Please design the arm that joins a wall lamp's swivel to its lamp holder. It is in full view and turns about an upright axis.

Datum: the centre of the swivel head's top face, z up, x outward. The head has an upright socket, 10.3 mm in diameter and 10 mm deep. The holder's neck has the same bore, 7 mm deep and open downward; its lower face is at x = 165, z = 90, and its axis is upright too. Both joints are permanent. Three wires in a flexible 5.5 mm sleeve are drawn through afterwards, so the passage must be smooth all the way.

The proof load is 63 N straight down at the neck. The lamp hangs in dry rooms and should look like aged brass. Quantity: 3,000 a year.

Both ends must stand upright, 165 mm apart and 90 mm different in height, so the line is an S: up, out and up again. One piece of steel pipe with two opposite bends gives this without a joint on the way, and leaves a smooth passage for the sleeve.

The pipe is 10.2 mm outside, to suit the sockets, with a 1.7 mm wall. Its 6.8 mm bore leaves 1.3 mm over the sleeve. At the swivel the proof load gives 63 N x 165 mm / 83.6 mm³ = 124 MPa, about half the yield of S235.

Both bends have a centre-line radius of 30 mm, about three diameters, so one bending tool serves both. The level run lies at z = 48. That leaves 28 mm of straight pipe at the lower end and 19 mm at the upper one, more than the sockets' 10 and 7 mm, so no bend enters a joint. Both ends are silver brazed; brass plating follows, since brazing would spoil it.

CAD program (FreeCAD, mm):

```python
"""Arm. Leaves the swivel head at z = 0 and reaches along +x."""

import math

import FreeCAD as App
import Part
from FreeCAD import Vector

HEAD_LAP = 10
NECK_LAP = 7
ARM_D, ARM_WALL, ARM_R = 10.2, 1.7, 30  # 1/8 inch pipe
REACH, ARM_RISE, ARM_KNEE = 165, 90, 48
d = ARM_D
wall = ARM_WALL
below = HEAD_LAP
above = NECK_LAP

k = ARM_R * (1 - math.sqrt(0.5))
p0 = Vector(0, 0, -below)
p1 = Vector(0, 0, ARM_KNEE - ARM_R)
m1 = Vector(k, 0, ARM_KNEE - k)
p2 = Vector(ARM_R, 0, ARM_KNEE)
p3 = Vector(REACH - ARM_R, 0, ARM_KNEE)
m2 = Vector(REACH - k, 0, ARM_KNEE + k)
p4 = Vector(REACH, 0, ARM_KNEE + ARM_R)
p5 = Vector(REACH, 0, ARM_RISE + above)

path = Part.Wire([
    Part.LineSegment(p0, p1).toShape(),
    Part.Arc(p1, m1, p2).toShape(),
    Part.LineSegment(p2, p3).toShape(),
    Part.Arc(p3, m2, p4).toShape(),
    Part.LineSegment(p4, p5).toShape(),
])


def sweep(radius):
    profile = Part.Wire([Part.makeCircle(radius, p0)])
    return path.makePipeShell([profile], True, False)


tube = sweep(d / 2).cut(sweep(d / 2 - wall))

result = tube
Part.show(result)
```
